The top of a tabletop lift carries game figures up to 0.2 kg and should be at least 110 mm across. It rests on two parallel tracks, each with a flat foot 104 mm long and 5 mm wide. Measured from the platform's centre, the feet run from −52 to +52 mm along the lift and stand from 17.5 to 22.5 mm to either side. They have to be located and held from below, with nothing showing on top. A hand may lean on the middle with 50 N. The platform is lifted at every stroke by a small motor and should be light. One is needed.

Weight and the leaning hand set the thickness. Between the tracks the plate spans 35 mm, so 50 N in the middle gives 50 × 35 / 4 = 438 N mm. Spread over a strip 35 mm wide and 2 mm thick, that is about 19 MPa, which solid PLA stands.

At 2 mm there is nothing to spare for pockets: a 1 mm recess would leave half the thickness and four times the stress. The feet are located by raised fences instead, 2 mm wide and 1 mm high, with 0.15 mm of room a side for glue. Their inner edges are chamfered so that the feet find their way in.

The outline is a regular octagon, 130 mm across flats, which holds both feet with room around them. It is printed with its top face down. The fences then grow upward without support, and the textured print sheet gives the visible face an even grain.

CAD program (FreeCAD, mm):

```python
"""Platform. Its top face lies on z = 0, on the printer's textured sheet."""

import math

import FreeCAD as App
import Part
from FreeCAD import Vector

SEAT_PLAY = 0.15  # a side, in a glued pocket
LEAD_IN = 0.4  # chamfer of the fences' inner edges
POCKET = 1  # height of the fences
PLATFORM_FLATS = 130
PLATFORM_T = 2
FENCE_W = 2  # raised rims locate the guides and leave the plate its whole thickness
PIVOT_X = 47  # from the platform's centre to the origin of the feet's outlines
RAIL_GAP = 35  # between the two rails
RAIL_T, RAIL_R = 5, 6
SLOT_OUT = 93
LUG_R = 5
RAIL_Y = RAIL_GAP / 2  # each _Y is the face nearer the middle
SIDES = (-1, 1)


def seat_outline(length, margin=SEAT_PLAY):
    """A foot's outline with `margin` all round; the foot itself ends LUG_R beyond the origin, toward +x."""
    corner = Vector(LUG_R - length - margin, -RAIL_T / 2 - margin, 0)
    return Part.makePlane(length + 2 * margin, RAIL_T + 2 * margin, corner)


def rail_seats(margin=SEAT_PLAY):
    seat = seat_outline(SLOT_OUT + RAIL_R + LUG_R, margin)
    return Part.Compound([seat.translated(Vector(PIVOT_X, side * (RAIL_Y + RAIL_T / 2), PLATFORM_T)) for side in SIDES])


corner_r = PLATFORM_FLATS / 2 / math.cos(math.pi / 8)
angles = [math.radians(22.5 + 45 * i) for i in range(8)]
corners = [Vector(corner_r * math.cos(a), corner_r * math.sin(a), 0) for a in angles]
plate = Part.Face(Part.makePolygon(corners + corners[:1])).extrude(Vector(0, 0, PLATFORM_T))

# fences
up = Vector(0, 0, POCKET)
fences = rail_seats(SEAT_PLAY + FENCE_W).extrude(up).cut(rail_seats().extrude(up))
platform = plate.fuse(fences).removeSplitter()

tops = [face for face in platform.Faces if face.CenterOfMass.z > PLATFORM_T + POCKET - 0.01]
inner_edges = [
    edge
    for top in tops
    for wire in top.Wires
    if not wire.isSame(top.OuterWire)
    for edge in wire.Edges
]
platform = platform.makeChamfer(LEAD_IN, inner_edges)

result = platform
Part.show(result)
```
